- The small step of a stepped planet in a robot's hip roll drive. Three planets share the load.
- Datum: the planet's axis and the front end of its teeth, z = 0.
- Meshes with an output ring of 67 teeth, module 1, 20°, along z = 0 to 14.5.
- Carries the large step, a separate wheel of 24 teeth, module 1, from z = 15 to 26. The wheel must run true and has room for a joint up to 18 mm across. One tooth of each step must line up.
- Turns on two drawn-cup needle bearings, 10 mm outside and 9 mm wide, one at each end, on a fixed pin.
- Centre distance to the ring: 24 mm.
- Peak load: 2.6 kN at the teeth, reversing, so 25 N·m between the two steps.
- 24 needed a year; grease lubrication.

A centre distance of 24 mm in a 67-tooth ring gives 19 teeth. If both steps were one piece, the larger wheel would stop the hob, so the wheel is pressed on afterwards. The hub behind the teeth is at most 16.02 mm across, under their 16.5 mm roots, and the hob runs out over it.

Centring and torque are kept apart. A ground seat, 16.02 mm across and 3 mm long, centres the wheel. Behind it, eight round flutes over 8 mm carry the 25 N·m. The hub's tips there are 0.5 mm smaller on the diameter, so only the flanks fit. The teeth are hobbed in line with a flute. As 24 is a multiple of eight, the wheel lines up whichever way round it goes on.

A 9.99 mm bore runs right through for both needle cups. It leaves 1.6 mm under the flutes, the thinnest wall. Teeth and flanks need a hard skin over a tough core: 16MnCr5, case-hardened, then ground on seat and bore.

The part in build123d (millimetres):

```python
"""Roll planet pinion. z is counted along the drive: the teeth begin at z = 4, which is the brief's z = 0."""

import math
from types import SimpleNamespace
from build123d import *

TIGHT = 0.02  # goes on the hub's seat, so that the wheel is a press fit
PRESS = 0.01  # comes off the bore, so that the needle cups are a press fit
SUN, WHEEL = 24, 24  # teeth of the sun and of a planet's large step
FIXED_RING = SUN + 2 * WHEEL
BACKLASH = 0.06
PLANET_NEEDLES = (6, 10, 9)  # HK0609: bore, outside, width
PLANET_BORE = PLANET_NEEDLES[1] - PRESS  # N6
PLANET_SEAT_L = 3
HUB_RELIEF = 0.5
FLUTE_R, FLUTE_DEPTH = 1.6, 1.4


def drive_size(name, stack, module, pinion, faces, stage=None, **sizes):
    """One size of drive, with the stations along its axis.

    kit: the size whose bearing, flange, seal and carrier lid it takes; stage: the name of its pinions and output ring, if these are its own;
    spline: diameter of the planet wheel's seat, and number of flutes.
    """
    step = 4 + faces[0]
    end = step + faces[1]
    ring = SUN + WHEEL + pinion
    ratio = round((1 + FIXED_RING / SUN) / (1 - FIXED_RING * pinion / (ring * WHEEL)), 1)  # 22 with a pinion of 18 teeth, 26.8 with 19
    return SimpleNamespace(name=name, stage=stage or name, module=module, pinion=pinion, ring=ring, ratio=ratio, orbit=module * (SUN + WHEEL) / 2, start=4, step=step, end=end,
                           stack=(end + 8, end + 8 + stack), length=end + stack + 14, **sizes)


SMALL_KIT = dict(kit="Small", module=1, roller=(80, 96), stator=(76, 96), seal=(60, 70), body_d=104, rib_circle=53, rib_blend=5.5,
                 retainer_d=112, retainer_circle=51.5, flange_t=7, ring_screw=3, ring_circle=37.2,
                 out_screw=5, out_circle=30, out_count=6, out_dowels=(0, 120, 240), pilot_d=20)
ROLL = drive_size("Roll", 25, pinion=19, faces=(15, 11), pin=35, spline=(16, 8), cup_end=85, rated=106, peak=260, speed=565, amps=20, **SMALL_KIT)


def polar(radius, angle, centre=(0, 0)):
    return centre[0] + radius * math.cos(math.radians(angle)), centre[1] + radius * math.sin(math.radians(angle))


def facing(point, way):
    """A place on a face, with z pointing out of the metal."""
    return Location(Plane(origin=point, z_dir=way))


def on_z(z, points, way=1):
    return [facing((x, y, z), (0, 0, way)) for x, y in points]


def half_section(points):
    """Sketch for a revolve about z, from (diameter, z) or (diameter, z, chamfer)."""
    with BuildSketch(mode=Mode.PRIVATE) as section:
        Polygon(*[(p[0] / 2, p[1]) for p in points], align=None)
        for d, z, size in (p for p in points if len(p) == 3):
            chamfer(section.vertices().sort_by_distance((d / 2, z, 0))[0], size)
    return Plane.XZ * section.sketch


def drilled(places, profile):
    """Cuts a round hole at each place; profile: (diameter, depth) from the mouth inward."""
    with BuildPart(mode=Mode.PRIVATE) as tool:
        revolve(half_section([(0, 0), *[(d, -depth) for d, depth in profile], (0, -profile[-1][1])]))
    with Locations(*places):
        add(tool.part, mode=Mode.SUBTRACT)


def plain_holes(places, d, depth):
    drilled(places, [(d, 0), (d, depth)])


def gear_outline(module, teeth, tip, root, thinning):
    """Involute teeth of 20 degrees, one of them on +x; tip and root are in modules from the pitch circle."""
    pitch_r = module * teeth / 2
    base_r, tip_r, root_r = pitch_r * math.cos(math.radians(20)), pitch_r + tip * module, pitch_r - root * module
    roll = lambda r: math.tan(math.acos(base_r / r)) - math.acos(base_r / r)
    half = lambda r: math.degrees((math.pi * module / 2 - thinning) / (2 * pitch_r) + roll(pitch_r) - roll(max(r, base_r)))
    foot_r, edges = max(base_r, root_r), []
    for k in range(teeth):
        point = lambda r, side, tooth=k: polar(r, 360 * tooth / teeth + side * half(r))
        for side in (-1, 1):
            edges.append(Edge.make_three_point_arc(*(point(r, side) for r in (foot_r, (foot_r + tip_r) / 2, tip_r))))
            if root_r < foot_r:
                edges.append(Edge.make_line(point(root_r, side), point(foot_r, side)))
        edges.append(Edge.make_line(point(tip_r, -1), point(tip_r, 1)))
        edges.append(Edge.make_line(point(root_r, 1), point(root_r, -1, k + 1)))
    face = Face(Wire(edges))
    return face if face.normal_at().Z > 0 else -face


def outer_teeth(size, teeth):
    return gear_outline(size.module, teeth, 1, 1.25, BACKLASH)


def planet_spline(size, relief):
    """Section of a pinion's hub, and of the broach for its wheel; the wheel's teeth are a multiple of the flutes, so it goes on any way round."""
    seat, flutes = size.spline
    with BuildSketch(mode=Mode.PRIVATE) as section:
        Circle((seat - relief) / 2)
        with PolarLocations(seat / 2 - FLUTE_DEPTH + FLUTE_R, flutes):
            Circle(FLUTE_R, mode=Mode.SUBTRACT)
        fillet(section.vertices(), 0.5)
    return section.sketch


size = ROLL

seat, shoulder = size.spline[0] + TIGHT, size.step + PLANET_SEAT_L
with BuildPart() as pinion:
    extrude(Pos(0, 0, size.start) * outer_teeth(size, size.pinion), size.step - size.start)
    revolve(half_section([(0, size.step), (seat, size.step), (seat, shoulder), (0, shoulder)]))
    extrude(Pos(0, 0, shoulder) * planet_spline(size, HUB_RELIEF), size.end - shoulder)
    plain_holes(on_z(size.end, [(0, 0)]), PLANET_BORE, size.end - size.start)

result = pinion.part
```
